Three quick couplings on each side of an underwater vehicle must be reached by hand through a hole in its flank. This part holds them.

- It stands on a level tray. The hand hole is 110 × 45 mm with round ends, centred 25 mm above the tray.
- The couplings' seating face is 36 mm inside the hull's surface; their noses are 34 mm long.
- Each coupling has an M16 × 1.5 stud 16 mm long, with a 12 mm hose tail behind it.
- Hexagons are at most 27, 22 and 22 mm across flats, the largest in the middle. Noses are up to 25 mm across.
- Pushing a coupling home takes about 200 N.
- Exposed to sea water. Two needed a year.

A short piece of 50 × 12 flat bar does this job: sawn to 136 mm, drilled, tapped and welded to the tray along its lower edge. The alloy is 6061-T6.

The bar's 50 mm height puts the row of threads 25 above the tray, on the hand hole's centre, with no packing.

The pitch is 34 mm. Beside the 27 mm hexagon, corners stay at least 34 − 15.6 − 12.7 = 5.7 mm apart however the couplings end up turned. The outer noses still lie well inside the 110 mm hole.

At 12 mm thick, the M16 threads run right through and the studs come out behind with their hose tails. Strength is no issue: 200 N at 25 mm makes under 2 MPa at the foot.

CAD program (CadQuery, mm):

```python
"""Fill panel. y points up from the row of threads, so the tray lies at y = -25; the couplings seat on z = 0, and z points out of the hull."""

import cadquery as cq

PLATE = 12
FILL_PITCH = 34
FILL_HEIGHT = 50

FILL_X = [FILL_PITCH * k for k in (-1, 0, 1)]
length = 4 * FILL_PITCH
width = FILL_HEIGHT
thick = PLATE
drilled = FILL_X
diameter = 16

result = (
    cq.Workplane("XY")
    .rect(length, width)
    .pushPoints([(x, 0) for x in drilled])
    .circle(diameter / 2)
    .extrude(-thick)
)
```
